- What it does: base of a bearing block that carries one end of a rocking shaft on top of a steel column, in a forging manipulator.
- Datum: centre of the column's top face, x along the machine.
- Under it: column cap, 210 (x) × 200 mm and 25.4 thick, with four M16 threads on a 140 mm square.
- On it: bearing body, 150 (x) × 76.2 mm, welded centrally, and two ribs on its outboard side that reach 48 mm out from the body.
- Shaft axis: 187 mm above the datum.
- Load on the shaft: 22 kN down and 22 kN along x, with hammer shocks.
- The block is lined up with its partner at assembly and can be taken off with its shaft.
- Needed: 80 a year.

The lengthwise pull tips the block: 22 kN × 187 mm = 4.1 kN m. Over the 140 mm bolt square this is 29 kN on two bolts, or 15 kN each, about 94 MPa in an M16. The foot only has to pass that on without bending much, and 19 mm of S355 does it. It also leaves 21 mm of an M16 × 40 bolt in the 25.4 mm cap.

The outline is 200 × 186 mm. It stays 5 and 7 mm inside the cap's edges, so a block that is shifted to line up its shaft doesn't overhang. Four 17.5 mm holes give the play for that shift. The bolt heads stand clear of the bearing body by about 18 mm, enough for a spanner.

Laser cutting gives the outline, and the holes are drilled.

The part in build123d (millimetres):

```python
"""Block foot."""

import functools
from build123d import *

T19 = 19.05
SIDES = (-1, 1)  # near, far
CLEAR = {6: 6.6, 8: 9, 10: 11, 12: 13.5, 16: 17.5, 20: 22, 24: 25}
COLUMN_L = 210
COLUMN_W = 200
BLOCK_BOLTS = 140


def corners(length, width):
    return [Pos(a * length / 2, b * width / 2, 0) for a in SIDES for b in SIDES]


def piece(make):
    """Builds a piece once, and labels it with its function's name."""

    @functools.cache
    @functools.wraps(make)
    def labelled():
        part = make()
        part.label = make.__name__[5:].replace("_", " ").capitalize()
        return part

    return labelled


def plate(length, width, thickness, holes=(), d=0):
    with BuildPart() as flat:
        with BuildSketch():
            Rectangle(length, width)
        extrude(amount=thickness)
        if holes:
            with Locations(*holes):
                Hole(d / 2)
    return flat.part


@piece
def make_block_foot():
    return plate(COLUMN_L - 10, COLUMN_W - 14, T19, corners(BLOCK_BOLTS, BLOCK_BOLTS), CLEAR[16])


result = make_block_foot()
```
